An 870 g battery, 42 mm wide and 130 mm long, is strapped on a quadcopter's aluminium top plate and must neither slide nor rub on metal. This part lies between them. From the craft's centre, x sideways and y to the tail, the plate is 27.4 mm wide to y = 20, 44 across the ears of the rear screws at y = 28.5, 32 at y = 35, 26 at y = 55 and 19.8 at y = 69, with triangular windows at (1.5, 2), (9.5, 2), (1.5, 11.5); (10, 6.2), (10, 26), (1.7, 16); and (1.5, 20.5), (9, 29.6), (1.5, 38). They repeat at -x and, mirrored, towards the nose. A larger window has corners at (0, 39.5), (±7, 44.5), (±5, 65) and (0, 68). Flush 6 mm screw heads lie at (±10, -36.5) and (±18, 28.5). At y = 63 a 0.9 mm cable tie pulled over plate and pad must not lift the battery. Its load reaches 52 N. 2,000 a year.

Foam grips the battery's wrap and evens out its load. Self-adhesive sheet needs no other fixing, and at this volume a steel-rule die cuts the outline and all the windows in one stroke.

The pad follows the plate, because foam over an open window supports nothing. It runs from y = -31 to 68. At the front it splits into two prongs along the rails and stops 2.7 mm short of the screw heads; beside the rear heads it keeps 0.4 mm off. At the back it forks round the large window.

It has ten windows, in the places of the plate's own. The foremost pair of triangles is left out, since the gap between the prongs lies there. The webs stay about 3 mm wide or more, so that the die's rules have room and the strips don't tear.

The thickness is 2 mm. The tie can then sink its whole 0.9 mm into the foam and lie level with the top.

The part in CadQuery (millimetres):

```python
"""Battery pad. It follows the top plate's truss, and keeps the pack off the screws and from sliding."""

from math import acos, sin, tan
import cadquery as cq

TRUSS = [[(1.5, 2), (9.5, 2), (1.5, 11.5)], [(10, 6.2), (10, 26), (1.7, 16)], [(1.5, 20.5), (9, 29.6), (1.5, 38)]]  # one quarter
WINDOW_R = 0.8
PAD_T = 2  # foam battery pad; the die wants webs of 3
PAD_OUTLINE = [(0, -18.7, 1), (10.5, -31.4, 1), (13.3, -28, 2), (13.3, 21, 3), (14.6, 24, 3), (14.6, 31.5, 2), (15.5, 34, 2), (12.6, 55, 20), (9.6, 68, 1),
               (5.2, 68, 1), (7, 44.5, 2), (0, 39.5, 2)]


def rounded(points, radius=0):
    """A closed polygon whose corners are rounded, each by its own radius or the common one."""
    corners = [cq.Vector(p[0], p[1]) for p in points]
    outline = cq.Workplane("XY")
    for k, (corner, point) in enumerate(zip(corners, points)):
        r = point[2] if len(point) > 2 else radius
        back, on = (corners[k - 1] - corner).normalized(), (corners[(k + 1) % len(corners)] - corner).normalized()
        half = acos(back.dot(on)) / 2
        start = corner + back * (r / tan(half))
        middle = corner + (back + on).normalized() * (r / sin(half) - r)
        end = corner + on * (r / tan(half))
        outline = outline.lineTo(start.x, start.y) if k else outline.moveTo(start.x, start.y)
        outline = outline.threePointArc((middle.x, middle.y), (end.x, end.y))
    return outline.close()


def symmetric(half):
    """A whole outline from its half with x >= 0."""
    return half + [(-p[0], *p[1:]) for p in reversed(half) if p[0]]


FRONT_TRUSS = [[(x, -y) for x, y in window] for window in TRUSS]


def mirrored(windows):
    return [rounded([(s * p[0], *p[1:]) for p in window], WINDOW_R) for window in windows for s in (1, -1)]


PAD_WINDOWS = TRUSS + FRONT_TRUSS[:2]

pad = rounded(symmetric(PAD_OUTLINE)).extrude(PAD_T)
for window in mirrored(PAD_WINDOWS):
    pad = pad.cut(window.extrude(PAD_T))

result = pad
```
